Needed: a plug for the front end of a pneumatic cylinder in a gripper, 300 a year. Depths are measured inward from the housing's end face.

1. The mouth is 38 mm across down to a shoulder at 15.6. There a 15° cone leads from 37 to a 36 mm chamber.
2. A groove for a 38 x 1.5 circlip lies at 9 to 10.6 and holds the plug in.
3. It seals 8 bar, which pushes it outward with 814 N.
4. A 4 mm air hole enters the chamber at 31 in one cylinder and at 52 in the other. It must stay open.
5. The piston normally turns back at 52.3, at a stop elsewhere. If that stop is missing, this plug must catch the piston within 1 mm, at up to 1.54 kN.
6. For a seal change it must come out from the front, though nothing of it may stand out of the housing. Check valves keep air in the chambers when the supply is off, until they are vented by hand.

The plug closes the chamber and is also the spare end stop. It is turned from 6061-T6 and anodised; seat, seal groove and nose come from one chucking.

A flange, 37.85 across and 5 thick, fills the space between shoulder and circlip, so the plug has only 0.1 mm of play. Behind it a 35.92 seat enters the chamber and ends at depth 26.6. The nearer air hole's edge is at 29, so it stays open.

The O-ring is 32 x 2 in a groove of 32.8. The 1.6 mm left to the chamber wall squeezes it by 20%.

An 18 mm nose reaches on to 51.6, 0.7 short of the piston's normal end. At 1.54 kN it bears only about 6 MPa. Round it 9 mm stays free for air.

An M5 thread in the outer face takes a puller. Vent both valves by hand before the circlip comes out: 8 bar left in the chamber would shoot the plug out with 814 N.

The part in build123d (millimetres):

```python
"""Front cap. The ball bearing rings that are also built below are no part of it."""

import math
from build123d import *

LEAD, SMALL_LEAD = 0.5, 0.3  # chamfers: the first on the seat and the nose, the second on the flange
B6902, B6203, B6809 = (15, 28, 7, 19.2), (17, 40, 12, 24.4), (45, 58, 7, 49)
BALL_6809 = 4
SLIP_FIT = 0.03
MOUTH_D = 38
CHAMBER_D = 36
CAP_FLANGE_D = 37.85
CAP_FLANGE_L = 5
CAP_PLAY = 0.08
FRONT_CAP_L = 16
CAP_GROOVE_D = 32.8
CAP_GROOVE_W = 2.7
CAP_GROOVE_AT = 10
CAP_NOSE_D, CAP_NOSE_L, PULLER_M, PULLER_DEPTH = 18, 25, 5, 8
THREAD = {3: (0.5, 3.4, 5.5, 2.5), 4: (0.7, 4.5, 7, 3), 5: (0.8, 5.5, 8.5, 4), 6: (1, 6.6, 10, 5), 8: (1.25, 9, 13, 6), 10: (1.5, 11, 16, 8), 12: (1.75, 13.5, 18, 10)}


def point_length(d):
    """The cone of a 118 degree drill."""
    return d / 2 / math.tan(math.radians(59))


def drilled_depth(depth, pitch):
    """How deep the core hole of a blind thread goes at its full diameter."""
    return depth + 2 * pitch


class Turned(BasePartObject):
    """A profile of (radius, z) points, revolved about Z."""

    def __init__(self, profile, mode=Mode.ADD):
        section = Face(Wire.make_polygon([(r, 0, z) for r, z in profile]))
        super().__init__(Solid.revolve(section, 360, Axis.Z), mode=mode)


class Groove(Turned):
    """A square groove between two diameters."""

    def __init__(self, inner, outer, at, width):
        super().__init__([(inner / 2, at), (outer / 2, at), (outer / 2, at + width), (inner / 2, at + width)], Mode.SUBTRACT)


class TappedHole(Turned):
    """A blind thread, drawn at its major diameter, over its core hole."""

    def __init__(self, d, depth, pitch=None):
        pitch = pitch or THREAD[d][0]
        core, drilled = round(d - pitch, 1), drilled_depth(depth, pitch)
        super().__init__([(0, 0), (d / 2, 0), (d / 2, -depth), (core / 2, -depth), (core / 2, -drilled), (0, -drilled - point_length(core))], Mode.SUBTRACT)


def under(z, places):
    return Locations(*[Location((x, y, z), (180, 0, 0)) for x, y in places])


def cap_profile(length):
    """From the flange's outer face at z = 0 inward."""
    flange, seat = CAP_FLANGE_D / 2, (CHAMBER_D - CAP_PLAY) / 2
    return [(flange - SMALL_LEAD, 0), (flange, SMALL_LEAD), (flange, CAP_FLANGE_L), (seat, CAP_FLANGE_L), (seat, length - LEAD), (seat - LEAD, length)]


def front_cap_profile():
    nose, tip = CAP_NOSE_D / 2, FRONT_CAP_L + CAP_NOSE_L
    return [*cap_profile(FRONT_CAP_L), (nose, FRONT_CAP_L), (nose, tip - LEAD), (nose - LEAD, tip)]


def ball_track(bearing, ball):
    bore, outside, width, _ = bearing
    return Pos(Z=width / 2) * Solid.make_torus((bore + outside) / 4, ball / 2)


def make_inner_ring(bearing, ball=None):
    bore, _, width, ring = bearing
    with BuildPart() as inner:
        Turned([(bore / 2 + 0.3, 0), (ring / 2, 0), (ring / 2, width), (bore / 2 + 0.3, width), (bore / 2, width - 0.3), (bore / 2, 0.3)])
        if ball:
            add(ball_track(bearing, ball + SLIP_FIT), mode=Mode.SUBTRACT)
    return inner.part


def make_outer_ring(bearing, ball=None):
    """With its balls and seals. Where the balls alone keep the ring on the inner one, they stand into its groove."""
    _, outside, width, ring = bearing
    r, inside = outside / 2, ring / 2 + 0.2
    with BuildPart() as outer:
        Turned([(inside, 0), (r - 0.3, 0), (r, 0.3), (r, width - 0.3), (r - 0.3, width), (inside, width)])
        if ball:
            add(ball_track(bearing, ball))
    return outer.part


inner, outer = ({b: make(b, ball) for b, ball in ((B6902, None), (B6203, None), (B6809, BALL_6809))} for make in (make_inner_ring, make_outer_ring))

with BuildPart() as cap:
    Turned([(0, 0), *front_cap_profile(), (0, FRONT_CAP_L + CAP_NOSE_L)])
    Groove(CAP_GROOVE_D, MOUTH_D, CAP_GROOVE_AT, CAP_GROOVE_W)
    with under(0, [(0, 0)]):
        TappedHole(PULLER_M, PULLER_DEPTH)  # thread for a puller

result = cap.part
```
